Two rings with oval flanges, 236 x 306 mm outside and 180 x 250 mm inside, are screwed together through a 10 mm acrylic pane to make an arm port, and each must seal against the pane. On its hinge side each flange is notched to 115.5 mm from the port's middle, over 117 mm of its height. The pane's own opening is 182 x 252 mm; ten M4 screws pass it in 8 mm holes, which lie 108 mm from two centres, 35 mm above and below the port's middle, at 45 degree steps round each end. Their heads sit unsealed in the inner ring and their threads are blind in the outer one, so the holes fill with the chamber's gas, which may be from 0.5 kPa below the room to 0.12 kPa above it. Each joint closes to a gap of 1 mm and holds a vacuum of 5 kPa, in damp gas at 37 °C and under wiping with detergent or dilute bleach; with four joints in a machine, 400 seals are needed a year.

The joint has to stay tight on sheet that is never quite flat, without clamping the acrylic hard. I choose closed-cell sponge rubber 1.5 mm thick: closing to 1 mm squeezes it by a third, and gas cannot pass through its cells. It is laser cut, so it needs no tool.

The outline is 234 x 304 mm, 1 mm inside the flange's oval. In the hinge notch it stands 1.5 mm out of the ring, and about 4 mm at the notch's relieved corners; the hinged leaf stays over 7 mm clear of it as it swings. The inner edge follows the pane's 182 x 252 mm opening and so lies 1 mm back from the rings' bore, out of the way of a bare arm.

That makes a band 26 mm wide. Between the opening and the pane's screw holes, 108 - 4 - 91 = 13 mm of it is unbroken, and this holds the port's vacuum. Outside the holes 117 - 108 - 4 = 5 mm is left, and at the notch 115.5 - 108 - 4 = 3.5 mm. On the pane's outer face this narrow strip alone parts the chamber's gas from the room's air, against 0.5 kPa at most. Soft sponge (ASTM D1056 2A1) presses with at least 15 kPa when squeezed by a quarter, and with more at a third; that is 15 / 0.5 = 30 times as much, so the strip is enough. The ten holes are 5 mm, an easy fit on M4. The pattern is symmetrical, so one shape fits either face of either port.

CAD program (FreeCAD, mm):

```python
"""Port gasket."""

from math import cos, radians, sin
import FreeCAD as App
import Part
from FreeCAD import Vector

STRAIGHT = 70
BORE_R = 90
FLANGE_R = 118
SCREW_R = 108
GASKET_T = 1.5
RING_SCREWS = [(round(SCREW_R * cos(radians(a)), 1), s * round(STRAIGHT / 2 + SCREW_R * sin(radians(a)), 1)) for s in (-1, 1) for a in (0, 45, 90, 135, 180)]


def oval(r):
    h = STRAIGHT / 2
    outline = [
        Part.LineSegment(Vector(r, -h, 0), Vector(r, h, 0)),
        Part.Arc(Vector(r, h, 0), Vector(0, h + r, 0), Vector(-r, h, 0)),
        Part.LineSegment(Vector(-r, h, 0), Vector(-r, -h, 0)),
        Part.Arc(Vector(-r, -h, 0), Vector(0, -h - r, 0), Vector(r, -h, 0)),
    ]
    wire = Part.Wire([g.toShape() for g in outline])
    return Part.Face(wire).extrude(Vector(0, 0, GASKET_T))


def circles(points, d):
    return [Part.makeCylinder(d / 2, GASKET_T, Vector(x, y, 0)) for x, y in points]


gasket = oval(FLANGE_R - 1).cut(oval(BORE_R + 1))
gasket = gasket.cut(circles(RING_SCREWS, 5))

result = gasket
Part.show(result)
```
